- Shelters a pair of overhead linear rails from spray, along one side of their bed.
- Datum: underside of the beam that carries the bed; depths are measured down from it.
- Bed: 2,190 mm long, its edge upright from 0 to 15 deep, with six M5 threads at 7.5 deep, 420 apart and centred on its length.
- A saddle travels below the rails. Its top is 73 deep and its side runs 3 mm inside the bed's edge. The guide blocks that carry it lie 30 to 73 deep, their sides 5 mm inside the bed's edge.
- A rubber strip, 16 high and 2 thick, is glued to the outside with its lower edge 75 deep.
- Filtered air blows out between the rails and must leave downward.
- Mist all day; no load but its own weight.
- 48 a year.

This is a flat strip of 2 mm DC01, laser-cut and painted. It needs no bend, because six screws hold it along its whole length.

It runs the bed's full 2,190 mm and is 66 mm high, from 1 to 67 mm deep. At the bottom it ends 6 mm above the saddle's top, so a bent strip can't scrape it. The rubber closes that gap: it overlaps the sheet by 8 mm and hangs 8 mm below it, and it can give way where steel can't. The guide blocks pass 5 mm inside the sheet, though: a strip that is bent inward by more than that scrapes them, and must be straightened before the axis runs.

The holes are 5.5 mm for M5, 6.5 mm below the top edge. The end ones lie 45 mm from the strip's ends, so the corners stay flat.

CAD program (FreeCAD, mm):

```python
"""Y skirt."""

import FreeCAD as App
import Part
from FreeCAD import Vector

RIGHT = Vector(1, 0, 0)


def spread(pitch, count, middle=0):
    return [middle + pitch * (i - (count - 1) / 2) for i in range(count)]


CLEAR = {3: 3.4, 4: 4.5, 5: 5.5, 6: 6.6, 8: 9, 10: 11, 12: 13.5, 16: 17.5, 20: 22}  # ISO 273 medium
SHEET = 2
BEAM_Z = 2025
BEAM_AT = Vector(0, 0, BEAM_Z)
BED_T = 15
Y_BED_Y = (-635, 1555)
SKIRT_Z, SKIRT_SCREWS = (1958, BEAM_Z - 1), (spread(420, 6, sum(Y_BED_Y) / 2), BEAM_Z - BED_T / 2)


def about(shape, datum):
    """Features are given at their heights above the floor; the piece's origin lies at datum."""
    return shape.translated(-datum)


def block(x, y, z):
    return Part.makeBox(x[1] - x[0], y[1] - y[0], z[1] - z[0], Vector(x[0], y[0], z[0]))


def drill(shape, d, points, way, depth):
    return shape.cut([Part.makeCylinder(d / 2, depth, p, way) for p in points])


skirt = block((-SHEET / 2, SHEET / 2), Y_BED_Y, SKIRT_Z)
screws_y, screws_z = SKIRT_SCREWS
skirt = drill(skirt, CLEAR[5], [Vector(-SHEET / 2, y, screws_z) for y in screws_y], RIGHT, SHEET)

result = about(skirt, BEAM_AT)
Part.show(result)
```
